This piece carries a robot joint's output to the next link: up to 230 N m, 900 a year. z = 0 is the joint housing's edge, positive inward.

- **Link's socket:** 100 mm bore from z −1 to its floor at −13, with a 98 × 1 O-ring in the corner. A 3 mm pin stands 4 mm out of the floor at radius 46.4, angle 0°. Eight M4 countersunk screws come through the wall at z −7.2, first at 22.5°; their tips reach radius 40.8.
- **Bearing inner ring:** bore 60, z 8 to 21, to be clamped without play.
- **Shaft seal:** 70 mm lip, within z 0 to 5.2.
- **Hub inside the bearing:** face at z 11.5, with eight threads for M5 × 30 at radius 23.5, first at 22.5°. Two 5 mm dowels stand 8 mm out at 0° and 135°. A 23 mm collar stands 1.5 mm out of its middle.
- **Cable grommet:** 6 mm long, for a 16 mm bore.

Everything here is concentric, so I turn it from bar. 7075-T6 suits the threads and dowels: 230 N m on two dowels at 23.5 mm is 4.9 kN each, or 126 MPa on 5 × 7.75 mm.

The spigot is 99.97 mm and stops on the socket's floor. Its 1.4 mm chamfer crushes the O-ring into the corner. The M4 threads lie at z −7.1, 0.1 mm off the countersinks, so the screw heads wedge the spigot home.

The neck is 70 mm for the seal and hard anodised against wear. Its shoulder bears on the inner ring at z 8. The pilot ends at z 11.25, 0.25 mm short of the hub, so the M5 screws clamp the ring and not the hub's face.

A well 6 mm deep sinks their 5 mm heads below the end face. A pocket clears the collar by 0.5 mm endwise.

The model, in CadQuery:

```python
"""Large output flange."""

import cadquery as cq

GAP = 1  # between the two sides of a joint
SEAT_PLAY = 0.03  # pilots and spigots, H7/g6, off the shaft
LEAD = 0.5  # lead-in chamfers
BAND_THICK = 1
PRESS = 0.02  # the holes for the hub's dowels are reamed this much over, so that the flange slips onto them
CLAMP_GAP = 0.25  # the crossed roller's two seats are this much shallower than its rings, which run to 0.1 under size, so that the screws clamp them
SPIGOT_CHAMFER = 1.4  # it crushes a coupling's O-ring by 18 % into the corner of the socket, and leaves it a fifth of spare room
PITCH = {4: 0.7}
CLEARANCE = {5: 5.5}
SUNK_BELOW = 0.2  # a countersunk head under a round face

# coupling to the next link: a spigot in a socket, on an O-ring, with countersunk screws under a band
neck_r = 58
socket_r, socket_depth = 50, 12
coupling_m, coupling_length, coupling_count, coupling_r, coupling_first = 4, 16, 8, neck_r - BAND_THICK, 22.5
coupling_in = 6.1  # from the socket's end
dowel_d, dowel_length, dowel_r = 3, 8, 46.4

# output side
roller_bore, roller_z = 60, 8
output_seal_bore = 70
hub_z = 11.5
flange_m, flange_count, flange_r, flange_first = 5, 8, 23.5, 22.5  # tightened crosswise to 7 N m
hub_dowel_d, hub_dowel_length, hub_dowel_r = 5, 16, 23.5
hub_dowel_angles = (0, 135)  # uneven, so that the flange goes on one way only
well_r, well_z = 29.5, -7  # in the output flange, for those screws' heads
tube_collar, collar_thick = 23, 1.5
grommet_bore = 16

face_z, spigot, neck, pilot = -GAP - socket_depth, socket_r - SEAT_PLAY / 2, output_seal_bore / 2, (roller_bore - SEAT_PLAY) / 2
bore, pocket, pocket_z, top_z = grommet_bore / 2, tube_collar / 2 + 0.2, hub_z - collar_thick - 2 * CLAMP_GAP, hub_z - CLAMP_GAP

flange = (
    cq.Workplane("XZ")
    .polyline([
        (well_r + LEAD, face_z),
        (spigot - SPIGOT_CHAMFER, face_z), (spigot, face_z + SPIGOT_CHAMFER),
        (spigot, -GAP - 0.3), (spigot - 0.3, -GAP),
        (neck, -GAP),
        (neck, roller_z - 0.8), (neck - 0.8, roller_z),
        (pilot, roller_z),
        (pilot, top_z - LEAD), (pilot - LEAD, top_z),
        (pocket, top_z), (pocket, pocket_z), (bore, pocket_z),
        (bore, well_z + LEAD), (bore + LEAD, well_z),
        (well_r, well_z), (well_r, face_z + LEAD),
    ])
    .close()
    .revolve(360, (0, 0), (0, 1))
)

# blind threads around the spigot
thread_depth = round(coupling_length + SUNK_BELOW - (coupling_r - spigot) + 1.5 * PITCH[coupling_m], 1)
thread_drill_depth = round(thread_depth + (1.5 * PITCH[coupling_m] + 0.1), 1)
thread = (
    cq.Workplane("YZ", origin=(spigot, 0, -GAP - coupling_in))
    .circle(coupling_m / 2).extrude(-thread_depth)
    .union(
        cq.Workplane("YZ", origin=(spigot, 0, -GAP - coupling_in))
        .circle((coupling_m - PITCH[coupling_m]) / 2).extrude(-thread_drill_depth)
    )
    .union(
        cq.Workplane("YZ", origin=(spigot, 0, -GAP - coupling_in))
        .circle(coupling_m / 2).extrude(1)
    )
)
for k in range(coupling_count):
    flange = flange.cut(thread.rotate((0, 0, 0), (0, 0, 1), coupling_first + 360 * k / coupling_count))

# the coupling's dowel
flange = flange.cut(
    cq.Workplane("XY", origin=(0, 0, face_z))
    .center(dowel_r, 0).circle((dowel_d + 0.1) / 2).extrude(dowel_length / 2 + 1)
)

# the screws into the hub
flange = flange.cut(
    cq.Workplane("XY", origin=(0, 0, well_z - 1))
    .polarArray(flange_r, flange_first, 360, flange_count)
    .circle(CLEARANCE[flange_m] / 2).extrude(hub_z - well_z + 1)
)

# the hub's dowels, drilled and reamed
ream_d, ream_depth = hub_dowel_d + PRESS, hub_dowel_length / 2 + 0.5
for d, depth in ((ream_d, ream_depth), (round(ream_d - 0.2, 1), round(ream_depth + 0.6, 1))):
    flange = flange.cut(
        cq.Workplane("XY", origin=(0, 0, top_z))
        .polarArray(hub_dowel_r, hub_dowel_angles[0], hub_dowel_angles[1], 2)
        .circle(d / 2).extrude(-depth)
    )

result = flange
```
